Background: cooling air, and with it moisture, blows through an open fan motor. The wound stator needs a closed skin that also carries its heat away. Datum: the front face of the aluminium housing floor, on the motor's axis.

Requirements:
- Close off the winding of a stator of radius 28.5 between heights 13 and 45, with coil ends and guards up to 52. The pole faces may stay bare.
- Stay clear of magnets turning at radius 29.2, from 11 to 47.
- Leave open the bearing tube, 27 mm outside, which ends at 45.
- Keep water from that bearing. A turning disc of 31 mm diameter hangs above it, with its underside at 56.5.
- Seal three 1 mm pins at radius 26.1, at 220, 260 and 300°. They pass through 6 mm holes in the 3 mm floor.
- Copper reaches 130 °C, with about 20 W to shed.
- Quantity: 50,000 yearly.

BMC cures in the mould and doesn't soften at 130 °C, so it suits a skin in direct contact with copper. Moulding it round the stator on its housing fills the spaces between the coils, which poured resin would do more slowly at this volume.

Along the poles, the skin starts 0.05 mm inside their faces and tapers by about half a degree toward the front. No resin stands in the magnetic gap. The mould opens along the axis, so behind the stator's poles, between heights 9 and 13, the skin is wider than they are. If the taper began at height 9, the skin's radius there would be 0.05 to 0.09 mm smaller than theirs, and the mould's steel would catch on them. Instead, that stretch narrows from a radius of 28.6 mm at height 9 to 28.55 mm at 13, which still leaves 0.6 mm to the magnets. The top lies at 53.5, which leaves 1.5 mm over the guards.

Round the bearing's opening a lip rises another 1.5 mm. It ends 1.5 mm below the turning disc, so water that runs along the top meets a step before the bearing.

Resin also flows through the three floor holes and forms heads 8.5 mm across and 2 mm high behind them. These seal the pins and rivet the skin to the housing. A 4 mm pip on the top face is where the sprue is cut.

CAD program (FreeCAD, mm):

```python
"""Encapsulation. z is the motor's axis and points to the front; the front face of the housing's floor lies at z = 5."""

import FreeCAD as App
import Part
from FreeCAD import Vector
import math

DRAFT = 0.6  # on moulded walls
BUSH_HEAD_R = 15.5
TEETH, STACK_R, STACK_Z, STACK_H = 9, 28.5, 18, 32
SHOULDER_R, SHOULDER_H = 15, 4
YOKE_R, SHOE_X, TOOTH_W, MOUTH = 16.7, 25.8, 4.4, 2.5
LINER, END_PLATE, INNER_GUARD, OUTER_GUARD = 1, 1.2, 2.5, 7
GUARD_X, GUARD_T, GUARD_W = 24.5, 1.8, 15.6
COIL_GAP, RESIN_TOP, RESIN_BORE_R, LIP_H, PIP_R, PIP_D = 1.6, 58.5, 13.7, 1.5, 20, 4
PIN_D, PIN_R, PIN_Z, PIN_ANGLES, SOCKET_D, SOCKET_Z = 1, 26.1, (-9, 15), (300, 260, 220), 2.8, 10
PORT_D, RIVET_D, RIVET_H = 6, 8.5, 2  # resin runs through the floor round each pin
STACK_TOP, STACK_MID, HALF_PITCH = STACK_Z + STACK_H, STACK_Z + STACK_H / 2, 180 / TEETH
FLOOR_Z, FRONT_Z = 2, 5
STOCK, CAST_DRAFT = 0.4, 2

ORIGIN, X, Y, Z = Vector(0, 0, 0), Vector(1, 0, 0), Vector(0, 1, 0), Vector(0, 0, 1)


def polar(r, angle):
    return r * math.cos(math.radians(angle)), r * math.sin(math.radians(angle))


def lean(height, angle=CAST_DRAFT):
    return height * math.tan(math.radians(angle))


PINS = [polar(PIN_R, a) for a in PIN_ANGLES]


def section(*corners):
    """An outline through corners, as a rule (radius, height); a third number rounds that corner."""
    points = [Vector(c[0], 0, c[1]) for c in corners]
    edges, first, last = [], None, None
    for i, corner in enumerate(corners):
        start = end = points[i]
        arc = None
        if len(corner) == 3:
            radius = corner[2]
            a = (points[i - 1] - points[i]).normalize()
            b = (points[(i + 1) % len(points)] - points[i]).normalize()
            half = a.getAngle(b) / 2
            start = points[i] + a * (radius / math.tan(half))
            end = points[i] + b * (radius / math.tan(half))
            middle = points[i] + (a + b).normalize() * (radius / math.sin(half) - radius)
            arc = Part.Arc(start, middle, end).toShape()
        if last is None:
            first = start
        else:
            edges.append(Part.LineSegment(last, start).toShape())
        if arc:
            edges.append(arc)
        last = end
    edges.append(Part.LineSegment(last, first).toShape())
    return Part.Face(Part.Wire(edges))


def slab(face, width):
    """A section thickened evenly to both sides."""
    return face.translated(Y * (-width / 2)).extrude(Y * width)


def drafted(places, d, z, height, angle):
    """Round bosses that narrow away from z."""
    length = abs(height)
    direction = Vector(0, 0, 1 if height > 0 else -1)
    return [Part.makeCone(d / 2, d / 2 - lean(length, angle), length, Vector(x, y, z), direction) for x, y in places]


def make_shoes():
    """The stack's outer ring, open at the slots' mouths."""
    corners = [Vector(*polar(SHOE_X / math.cos(math.radians(HALF_PITCH)), i * 360 / TEETH), STACK_Z)
               for i in range(TEETH)]
    ring = Part.makeCylinder(STACK_R, STACK_H, Vector(0, 0, STACK_Z))
    ring = ring.cut(Part.Face(Part.makePolygon(corners + corners[:1])).extrude(Z * STACK_H))
    mouth = Part.makeBox(2 * MOUTH, MOUTH, STACK_H, Vector(STACK_R - MOUTH, -MOUTH / 2, STACK_Z))
    return ring.cut([mouth.rotated(ORIGIN, Z, i * 360 / TEETH) for i in range(TEETH)])


def make_guard():
    """Under a shoe, rising to hold the coil's ends."""
    rise = STACK_H / 2 + OUTER_GUARD
    low, high, slope = STACK_MID - rise, STACK_MID + rise, lean(rise, DRAFT)
    back, half = GUARD_X + GUARD_T, GUARD_W / 2
    side = section((GUARD_X + slope, low), (back - slope, low), (back, STACK_MID),
                   (back - slope, high), (GUARD_X + slope, high), (GUARD_X, STACK_MID))
    front = section((slope - half, low), (half - slope, low), (half, STACK_MID),
                    (half - slope, high), (slope - half, high), (-half, STACK_MID))
    return slab(side, 2 * GUARD_W).common(front.rotated(ORIGIN, Z, 90).extrude(X * (back + 5)))


def make_coil():
    """A tooth coil, with the tooth inside it."""
    outer, inner = GUARD_X + LINER / 2, YOKE_R
    half = lean(outer, HALF_PITCH) - COIL_GAP / 2
    build = half - TOOTH_W / 2 - LINER
    tip = build - lean(outer - inner, HALF_PITCH)
    core_y, core_z = TOOTH_W / 2 + LINER, STACK_H / 2 + END_PLATE
    low, high = STACK_MID - core_z, STACK_MID + core_z

    tall = slab(section((inner, low - tip), (outer, low - build), (outer, high + build), (inner, high + tip)), 2 * core_y)
    wide = Part.Face(Part.makePolygon([
        Vector(inner, -core_y - tip, low), Vector(outer, -core_y - build, low),
        Vector(outer, core_y + build, low), Vector(inner, core_y + tip, low),
        Vector(inner, -core_y - tip, low)])).extrude(Z * (2 * core_z))
    # Conical corners
    corner = section((inner, high), (outer, high), (outer, high + build), (inner, high + tip))
    corner = corner.translated(Y * core_y).revolve(Vector(0, core_y, high), Vector(-1, 0, 0), 90)
    corners = [corner, corner.mirror(ORIGIN, Y)]
    corners += [c.mirror(Vector(0, 0, STACK_MID), Z) for c in corners]
    coil = tall.multiFuse([wide] + corners).removeSplitter()

    # within the guards
    reach = GUARD_X + lean(STACK_H, DRAFT)
    room = section((0, STACK_MID - STACK_H), (reach, STACK_MID - STACK_H), (GUARD_X, STACK_MID),
                   (reach, STACK_MID + STACK_H), (0, STACK_MID + STACK_H))
    return coil.common(slab(room, 4 * half))


def make_links():
    """The ring of the coils' links, and a lead wrapped round each phase pin."""
    link_r, link_z = YOKE_R + 2.5, STACK_Z - 3
    ring = section((link_r, link_z - 2), (link_r + 2, link_z - 2), (link_r + 2, link_z), (link_r, link_z))
    lead = slab(section((PIN_R - 4, SOCKET_Z - 1.5), (PIN_R + 1, SOCKET_Z - 1.5), (PIN_R + 1, SOCKET_Z),
                        (PIN_R - 3, SOCKET_Z), (PIN_R - 3, link_z), (PIN_R - 4, link_z)), 2 * PIN_D)
    return [ring.revolve(ORIGIN, Z, 360)] + [lead.rotated(ORIGIN, Z, angle) for angle in PIN_ANGLES]


def resin_form():
    """The encapsulation round the housing and the yoke. It is riveted through the housing's floor, and a lip keeps water from the front bearing."""
    skin = STACK_R - 0.05
    skirt = STACK_R + 0.05  # behind the poles, so that the mould's steel draws off over them
    # The housing's shoulder: a turned bevel runs out into the cast wall
    foot = SHOULDER_R + STOCK + lean(STACK_Z + STOCK - FRONT_Z, 1.5)
    bevel = (STOCK + lean(STOCK + SHOULDER_H, 1.5)) / (1 - lean(1, 1.5))
    # The yoke's insulation
    liner, liner_r, rise = SHOULDER_R + 1.5, YOKE_R + LINER, STACK_H / 2 + INNER_GUARD
    liner_end = liner_r - lean(rise, DRAFT)
    form = section((foot, FRONT_Z, 1.5), (STACK_R + 2, FRONT_Z),
                   (skirt + 0.05, STACK_Z - 4), (skirt, STACK_Z), (skin, STACK_Z),
                   (skin - lean(RESIN_TOP - STACK_Z, DRAFT), RESIN_TOP, 1),
                   (BUSH_HEAD_R + 1, RESIN_TOP), (BUSH_HEAD_R - 0.5, RESIN_TOP + LIP_H),
                   (RESIN_BORE_R + lean(RESIN_TOP - STACK_TOP), RESIN_TOP + LIP_H), (RESIN_BORE_R, STACK_TOP),
                   (liner, STACK_TOP), (liner, STACK_MID + rise), (liner_end, STACK_MID + rise), (liner_r, STACK_MID),
                   (liner_end, STACK_MID - rise), (liner, STACK_MID - rise), (liner, STACK_Z),
                   (SHOULDER_R, STACK_Z), (SHOULDER_R, STACK_Z - SHOULDER_H),
                   (SHOULDER_R + bevel, STACK_Z - SHOULDER_H - bevel)).revolve(ORIGIN, Z, 360)
    bosses = drafted([(PIP_R, 0)], PIP_D, RESIN_TOP, LIP_H, CAST_DRAFT)  # where the sprue is cut
    bosses += drafted(PINS, PORT_D, FLOOR_Z, FRONT_Z - FLOOR_Z, 2 * CAST_DRAFT)
    bosses += drafted(PINS, RIVET_D, FLOOR_Z, -RIVET_H, 2 * CAST_DRAFT)
    return form.multiFuse(bosses).removeSplitter()


resin = resin_form()
resin = resin.cut(make_shoes())
tooth = make_coil().fuse(make_guard())
for i in range(TEETH):
    resin = resin.cut(tooth.rotated(ORIGIN, Z, HALF_PITCH + i * 360 / TEETH))
for link in make_links():
    resin = resin.cut(link)
for socket in drafted(PINS, SOCKET_D, STACK_Z, SOCKET_Z - STACK_Z, DRAFT):
    resin = resin.cut(socket)
for x, y in PINS:
    resin = resin.cut(Part.makeCylinder(PIN_D / 2, PIN_Z[1] - PIN_Z[0], Vector(x, y, PIN_Z[0])))

result = resin.removeSplitter()
Part.show(result)
```
